Each end of a worm gear's round housing, 66 mm across, is closed by one of these covers, which keeps the grease in and the worm in place: 1200 a year for 300 machines with four each. From the housing's end face inward there is a 42 mm bore, and the outer ring of a 42 mm ball bearing lies 8 mm deep; the worm's 20 mm shaft passes out through the middle with a 20 x 35 x 7 mm lip seal, and three M5 threads lie on a 54 mm circle. A stalled drive pushes the worm outward with 2.6 kN, the worm may float by 0.2 mm in all, and at one place a limit switch of the same 66 mm diameter is screwed on top.

Everything here is concentric, so the cover is turned in C45 from bar, then drilled and blackened.

A spigot of 41.95 mm centres it in the housing and reaches 7.9 mm in. The bearing lies 8 mm deep, so each cover leaves 0.1 mm, and the pair gives the 0.2 mm of float if both bearings have their full width. A bearing's ring may be 0.12 mm narrower, though, and two such rings make 0.2 + 2 x 0.12 = 0.44 mm. So the float is measured at assembly, and a shim ring of 36 x 41.5 mm between one spigot and its bearing takes up what exceeds 0.2 mm.

The flange is 66 x 8 mm, flush with the housing. The seal's 35 mm seat is bored from the inside and runs 5 mm up into the flange, which leaves a 3 mm lip as its stop. The lip's hole is 22 mm, 1 mm clear of the shaft all round. The seal's rubber is up to 0.3 mm larger than its seat, and a sharp mouth in the spigot would shave it as it is pressed in. So the mouth has a lead-in chamfer, 1 mm long at 15 degrees, which opens it to 35 + 2 x 0.27 = 35.54 mm.

Three 5.5 mm holes take M5 screws. The worm's 2.6 kN makes 2600 / (3 x 14.2) = 61 N/mm2 in them. The outer face stays flat, with a 1.5 mm chamfer, so that the limit switch can lie on it under the same three screws.

CAD program (build123d, mm):

```python
"""Worm cover."""

import math
from functools import cache
from build123d import *

X, Y, Z = Vector(1, 0, 0), Vector(0, 1, 0), Vector(0, 0, 1)
ORIGIN = (0, 0, 0)
WORM_BOX = 60
WORM_BARREL_D = 66
END_FLOAT = 0.2  # of the worm between its covers
WORM_SEAT = 42
WORM_SEAL = (35, 5)
SEAL_LEAD = (1, 15)  # the chamfer at the seat's mouth: length and degrees
WORM_SHOULDER = 40
SHAFT_D = 20
WORM_COVER_T = 8
WORM_COVER_PCD = 54


def at(point, z=Z, x=None):
    """A place whose own z, and x if given, point these ways."""
    z = Vector(z)
    return Location(Plane(origin=point, x_dir=(X if abs(z.X) < 0.9 else Y) if x is None else x, z_dir=z))


def polar(radius, angle):
    return radius * math.cos(math.radians(angle)), radius * math.sin(math.radians(angle))


def boss(points, way, d, length, mode=Mode.ADD):
    with Locations(*[at(p, way) for p in points]):
        Cylinder(d / 2, length, align=(Align.CENTER, Align.CENTER, Align.MIN), mode=mode)


def drill(points, way, d, depth):
    boss(points, way, d, depth, Mode.SUBTRACT)


def worm_cover_holes():
    return [polar(WORM_COVER_PCD / 2, a) for a in (60, 180, 300)]


@cache
def make_worm_cover():
    seat, spigot, (lead, angle) = WORM_SEAL[0] / 2, WORM_BOX - WORM_SHOULDER - 12 - END_FLOAT / 2, SEAL_LEAD
    with BuildPart() as cover:
        boss([ORIGIN], Z, WORM_BARREL_D, WORM_COVER_T)
        chamfer(cover.edges().group_by(Axis.Z)[-1], 1.5)
        boss([ORIGIN], -Z, WORM_SEAT - 0.05, spigot)
        drill([(0, 0, WORM_SEAL[1])], -Z, WORM_SEAL[0], 15)
        with Locations((0, 0, -spigot)):  # leads the seal's rubber in
            Cone(seat + lead * math.tan(math.radians(angle)), seat, lead, align=(Align.CENTER, Align.CENTER, Align.MIN), mode=Mode.SUBTRACT)
        drill([ORIGIN], Z, SHAFT_D + 2, WORM_COVER_T)
        drill([(x, y, 0) for x, y in worm_cover_holes()], Z, 5.5, WORM_COVER_T)
    return cover.part


result = make_worm_cover()
```
